Connect the elbow and the wrist of a robot arm with a straight link. Zero is the elbow collar's end face; the wrist collar's end face is 386.5 mm away on the same axis, looking back.

Both collars are Ø80 outside, bored Ø73 and 10 mm deep. Each has sixteen countersunk M3 holes round it, 4.55 mm in from its face, and a 3 mm clocking slot. The two slots lie on opposite sides and set the wrist's angle.

Five cables, in a bundle of about 10 mm, run inside and must be threaded after assembly. The elbow end sees up to 204 N m of bending. In normal work the payload puts 118 N and 30 N m on the wrist end, and the link may give 0.1 mm under that. It swings fast, so keep it light. People may touch it. 100 a year.

A straight round link needs no casting. Drawn 6061 tube, Ø80 with a Ø64 bore, only needs its ends turned and its middle bored out, and its outside runs flush into both collars.

The spigots set the 8 mm wall at the ends, not stiffness: the step into the collars takes 3.5 mm of it, and the threads need the other 4.5 mm. A tube with that wall all along would bend by only 0.06 mm under 118 N and 30 N m, but weigh 1.9 kg, which is not light.

So the middle 350 mm is bored out to Ø72, from both ends and with sloped steps that let the cables pass. That takes off 0.8 kg and leaves 1.1 kg. With I = 0.69 × 10⁶ mm⁴ there, the tube bends by 0.09 mm, still inside the 0.1 allowed.

Each end is a spigot Ø72.9, 9.7 mm long, so the tube's shoulder meets the collar before the spigot touches bottom. The wall there is 4.5 mm, cut by sixteen M3 threads and a pin hole. That is the weakest section: at 204 N m it sees about 17 MPa. The most loaded screw takes about 4 × 204 / (16 × 0.073) = 700 N.

The pin holes are reamed in a jig, on opposite sides of the two ends, so the slots clock the wrist. The Ø64 bore leaves ample room to thread the cables.

The part in build123d (millimetres):

```python
"""Forearm."""

from functools import cache
from types import SimpleNamespace as Sizes
from build123d import *

FOREARM = 532
GAP = 0.5
BAND_T = 2
SLIP = 0.045
STANDOFF = 18
PCB_T = 1.6
READ_H = 4
READ_GAP = 0.3
ENCODER_T = 3
PRELOAD_H = 2
ELBOW_REACH = 79
FOREARM_R = 40
FOREARM_BORE = 32
MIDDLE_BORE = 36  # bored out between the ends, to save weight
MIDDLE_L = 350
STEP_L = 8  # the slope at each end of the middle, which lets the cables pass


def joint_size(name, kit, **sizes):
    """One size of joint, along z from the output face. What follows from its sizes is worked out here."""
    j = Sizes(name=name, **kit, **sizes)
    j.body, j.collar_r, j.room = j.r + 1, j.r - BAND_T, j.r + 1 - j.wall
    j.seat_r, j.seat_z = j.ring + SLIP, j.ring_w + j.case_flange
    j.bulkhead_z = j.seat_z + j.bulkhead
    j.gear_z, j.pilot_z = j.ring_w + j.cup_l, j.ring_w + 4
    j.wave_z, j.front_z = j.gear_z - j.spline_w, j.gear_z + 6 + PRELOAD_H
    j.motor_z = j.front_z + j.ball[2]
    j.plate_z = j.motor_z + j.stator_l + 3
    j.rear_z, j.back_z = j.plate_z - 3, j.plate_z + j.ball[2] + 1.5
    j.hub_z, j.board_z = j.rear_z + j.ball[2], j.back_z + STANDOFF
    j.tube_end = j.board_z + PCB_T + READ_H + READ_GAP + ENCODER_T
    j.shaft_r, j.wall_r, j.boss_r = j.ball[0] / 2, (j.stator + j.barrel) / 2, j.body - j.boss_in
    j.seam_z, j.socket_r = j.hoop - j.collar + 1.15 * j.seam_m, j.board - 5.5
    return j


SMALL_KIT = dict(kit="Small", ball=(17, 26, 5), seal=23, preload=(0.4, 70), circlip=(1.2, 0.6), tube=(4.8, 6), tube_ball=(12, 18, 4), tube_seal=20, tail=8, hub=11, root=14, star=17, spoke=4, pawl=16,
                 encoder=13.5, head_r=11.3, posts=22.5, lead=20, lead_hole=6.5, board=31, board_bore=7.5, bus="Bus socket", pitch=3.5, pin=1.6, socket=(7, 6), core=2.1)
SMALL = joint_size("Small", SMALL_KIT, r=42, tee=65, branch=66.5, top=57, seam=(3, 47), brim=(16, 51), crease=(-42, 22), swell=2, crown=41.5, collar=10.5, hoop=2.5,
                   wall=4, spigot=36.5, hollow=33.5, seam_m=3, seam_n=16, seam_screw=8, boss_in=7, ring=38.5, race=29.5, ring_bore=7.5, ring_w=12, ring_bolts=35, ring_m=3, ring_n=8, ring_screw=20,
                   case_flange=4, bulkhead=11, neck=31.5, barrel=31, cup=21.5, cup_l=26.5, cup_boss=13.6, spline=30, spline_w=9, spline_bolts=27, spline_m=3, spline_n=16, spline_screw=16,
                   web=6, hub_bolts=10.5, hub_pair=20.5, hub_m=4, hub_screw=25, hub_pins=11.5, hub_pin=(3, 24), cord=1, stator=25, stator_l=21, rotor=15, clutch=(0.4, 90), cable_way=35, motor_core=1.3,
                   ratio=100, rated=36, peak=70, speed=180, watts=150, gear=17, grams=(300, 95, 35, 40, 170, 35))
FOREARM_TUBE = FOREARM - ELBOW_REACH - SMALL.branch
SINK = 0.3  # a countersunk head lies so far under the face
TO_X = Rot(0, 90, 0)


def half_section(*corners):
    """A sketch to revolve about z: corners (r, z), or (r, z, chamfer)."""
    points = []
    for before, corner, after in zip(corners[-1:] + corners, corners, corners[1:] + corners[:1]):
        here = Vector(corner[:2])
        points += [here + (Vector(other[:2]) - here).normalized() * corner[2] for other in (before, after)] if corner[2:] else [here]
    with BuildSketch(Plane.XZ) as sketch:
        Polygon(*points, align=None)
    return sketch.sketch


def turned(*corners):
    with BuildPart() as part:
        revolve(half_section(*corners), Axis.Z)
    return part.part


def ring(inner, outer, z0, z1, edge=0):
    return turned(*[(r, z, edge) if edge and r else (r, z) for r, z in ((inner, z0), (outer, z0), (outer, z1), (inner, z1))])


def cut(tool, places=(Location(),)):
    add([place * tool for place in places], mode=Mode.SUBTRACT)


@cache
def hole(d, depth, above=1):
    return ring(0, d / 2, -depth, above)


def below(seats, depth):
    return [seat * Pos(0, 0, -depth) for seat in seats]


def circle_of(radius, angles, z=0):
    angles = [(k + 0.5) * 360 / angles for k in range(angles)] if isinstance(angles, int) else angles
    return [Rot(0, 0, angle) * Pos(radius, 0, z) for angle in angles]


def seam_seats(j):
    return [place * TO_X for place in circle_of(j.collar_r - SINK, j.seam_n, j.seam_z)]


def socket_depth(j):
    return j.collar - GAP


def spigot_threads(j, at=Location()):
    return [at * seat for seat in below(seam_seats(j), j.collar_r - SINK - j.spigot + SLIP)]


def cut_tube_spigot(j, at):
    """The threads and the pin's hole, through the wall of a tube."""
    cut(hole(j.seam_m, 12), spigot_threads(j, at) + [at * Pos(j.spigot, 0, j.seam_z) * TO_X])


FOREARM_END = Pos(0, 0, FOREARM_TUBE) * Rot(0, 180, 0)

spigot, reach = SMALL.spigot - SLIP, socket_depth(SMALL) - 0.3
low, high = (FOREARM_TUBE - MIDDLE_L) / 2, (FOREARM_TUBE + MIDDLE_L) / 2
with BuildPart() as part:
    revolve(half_section((FOREARM_BORE, -reach), (spigot, -reach, 0.6), (spigot, 0), (FOREARM_R, 0), (FOREARM_R, FOREARM_TUBE), (spigot, FOREARM_TUBE), (spigot, FOREARM_TUBE + reach, 0.6), (FOREARM_BORE, FOREARM_TUBE + reach),
                         (FOREARM_BORE, high + STEP_L), (MIDDLE_BORE, high), (MIDDLE_BORE, low), (FOREARM_BORE, low - STEP_L)), Axis.Z)
    cut_tube_spigot(SMALL, Location())
    cut_tube_spigot(SMALL, FOREARM_END)

result = part.part
```
